The chuck of a wafer grinder sits on a shaft that floats on 20 µm air films at up to 500 rpm and brings it vacuum, and water to flush it. Measured down from the shaft's top, where the chuck's base has a Ø110 mm register, six M8 screws on Ø85 and a face seal of 20 mm bore, a thrust plate of Ø200 runs between fixed faces at 69 and 94 mm, and a Ø110 bush guides the shaft down to 278 mm; a motor rotor, bore 60, 40 long, with four M6 screws on Ø76, hangs from 279 mm, an encoder ring, bore 40, 10 long, from 333 mm, and a rotary union M16 x 1.5 enters the lower end at 345 mm. The wheel pushes down with 300 N, at most 150 mm off the axis, the motor peaks at 27 N m, and 40 shafts a year are needed.

Films of 20 µm leave no room for a thrust plate that sits askew, so plate and journal are one piece, turned from stainless 420. Both are induction-hardened, to survive a touch, and ground. The steel also stands the flushing water.

The journal is 109.96 mm and the plate 24.96 mm thick, which leaves 20 µm on every side. Off-centre, the wheel's push makes at most 300 N x 0.15 m = 45 N m, which the journal's and the plate's films take together.

Below the journal the shaft steps down to Ø60 and Ø40, so rotor and encoder ring slide on from below, each against its own shoulder. The motor's 27 N m is 710 N at the rotor's screws, or about 180 N for each M6.

The passage is drilled from both ends, 14.5 mm below and 16 mm in the upper part, and its mouth stays inside the 20 mm seal. Inside corners have 0.8 mm radii.

CAD program (CadQuery, mm):

```python
"""Work shaft. z = 0 is its lower end; its top, from which the brief measures down, is at z = 345."""

import cadquery as cq

UP = (0, 0, 1)
DOWN = (0, 0, -1)
RIGHT = (1, 0, 0)

PITCH = {3: 0.5, 4: 0.7, 5: 0.8, 6: 1, 8: 1.25, 10: 1.5, 12: 1.75, 16: 2, 20: 2.5}
BED_TOP = 735
RAIL_25 = dict(w=23, h=22, waist=16.6, pitch=60, holes=10, length=600, screw=6, sink=9, top=36, gap=5.5, wide=70, body=47, flange=14, long=84, block=58, along=45, across=57, thread=8)
CHUCK_TOP = 1020
SADDLE_Z = BED_TOP + RAIL_25["top"]
SADDLE_T = 35
TILT_H = 30
UNION_THREAD = (16, 1.5)
FILM = 0.02  # of air, in every bearing gap
BOND_PLAY = 0.04  # on the diameter, for retaining compound
WORK_FLANGE_Z = SADDLE_Z + SADDLE_T + TILT_H
WORK_FLANGE_T = 35
WORK_BODY_L = 150
WORK_JOURNAL = 110
THRUST_Z = WORK_FLANGE_Z + WORK_FLANGE_T
THRUST_D = 200
THRUST_T = 25
ROOT_R = 0.8
SPIGOT_PLAY = 0.03
CHUCK_T = 35
CHUCK_BOSS = 60
BASE_T = 25
REGISTER = 5
WORK_BORE = 16
WORK_BORE_L = 180
BASE_Z = CHUCK_TOP - CHUCK_T - BASE_T
BASE_SCREWS = (85, 6)  # circle diameter, count
TORQUE_MOTOR = dict(stator=140, stator_h=40, bore=102, rotor=100, rotor_h=40, lead=10)  # frameless; its rotor is bolted to the work shaft
MOTOR_PLATE_T = 10
CAN_H = TORQUE_MOTOR["stator_h"] + 2
MOTOR_PLATE_Z = WORK_FLANGE_Z - WORK_BODY_L - CAN_H - MOTOR_PLATE_T
STATOR_Z = MOTOR_PLATE_Z + MOTOR_PLATE_T
WORK_SHAFT_Z = 620
CHUCK_ENCODER_Z = MOTOR_PLATE_Z - 2
ROTOR_TOP = STATOR_Z + CAN_H
ROTOR_SCREWS = (76, 4)  # circle diameter, count
SHAFT_END = 40


def disc(d, z0, z1):
    return cq.Workplane("XY", origin=(0, 0, z0)).circle(d / 2).extrude(z1 - z0)


def turned(profile):
    """A closed profile of (diameter, z), turned about z."""
    return cq.Workplane("XZ").polyline([(d / 2, z) for d, z in profile]).close().revolve(360, (0, 0), (0, 1))


def tapped_holes(screws, z, way, size, depth):
    """Metric coarse threads on a circle; the core hole goes three pitches further and ends in the drill's point of 118 degrees."""
    d, count = screws
    core = size - PITCH[size]
    core_depth = depth + 3 * PITCH[size]
    hole = turned([(0, 0), (size, 0), (size, depth), (core, depth), (core, core_depth), (0, core_depth + 0.3 * core)]).val()
    return (
        cq.Workplane(cq.Plane((0, 0, z), RIGHT, way))
        .polarArray(d / 2, 0, 360, count)
        .eachpoint(lambda loc: hole.moved(loc), True)
    )


def roots(shaft, *corners):
    """A radius in each of these inside corners, given as (diameter, z)."""
    return (
        shaft.edges("%CIRCLE")
        .filter(lambda e: any(abs(2 * e.radius() - d) < 0.001 and abs(e.Center().z - z) < 0.001 for d, z in corners))
        .fillet(ROOT_R)
    )


neck, shoulder, plate, top = (z - WORK_SHAFT_Z for z in (CHUCK_ENCODER_Z, ROTOR_TOP, THRUST_Z, BASE_Z + REGISTER))

shaft = (
    disc(SHAFT_END - BOND_PLAY, 0, neck)
    .union(disc(CHUCK_BOSS - SPIGOT_PLAY, neck, shoulder))
    .union(disc(WORK_JOURNAL - 2 * FILM, shoulder, top))
    .edges("<Z or >Z")
    .chamfer(1)
    .union(disc(THRUST_D, plate + FILM, plate + THRUST_T - FILM))
)
shaft = roots(
    shaft,
    (SHAFT_END - BOND_PLAY, neck),
    (CHUCK_BOSS - SPIGOT_PLAY, shoulder),
    (WORK_JOURNAL - 2 * FILM, plate + FILM),
    (WORK_JOURNAL - 2 * FILM, plate + THRUST_T - FILM),
)

bore_end = top - WORK_BORE_L
result = (
    shaft.cut(disc(UNION_THREAD[0] - UNION_THREAD[1], 0, top))
    .cut(disc(UNION_THREAD[0], 0, 15))
    .cut(turned([(0, top), (WORK_BORE, top), (WORK_BORE, bore_end), (0, bore_end - 0.3 * WORK_BORE)]))
    .cut(tapped_holes(BASE_SCREWS, top, DOWN, 8, 18))
    .cut(tapped_holes(ROTOR_SCREWS, shoulder, UP, 6, 14))
)
```
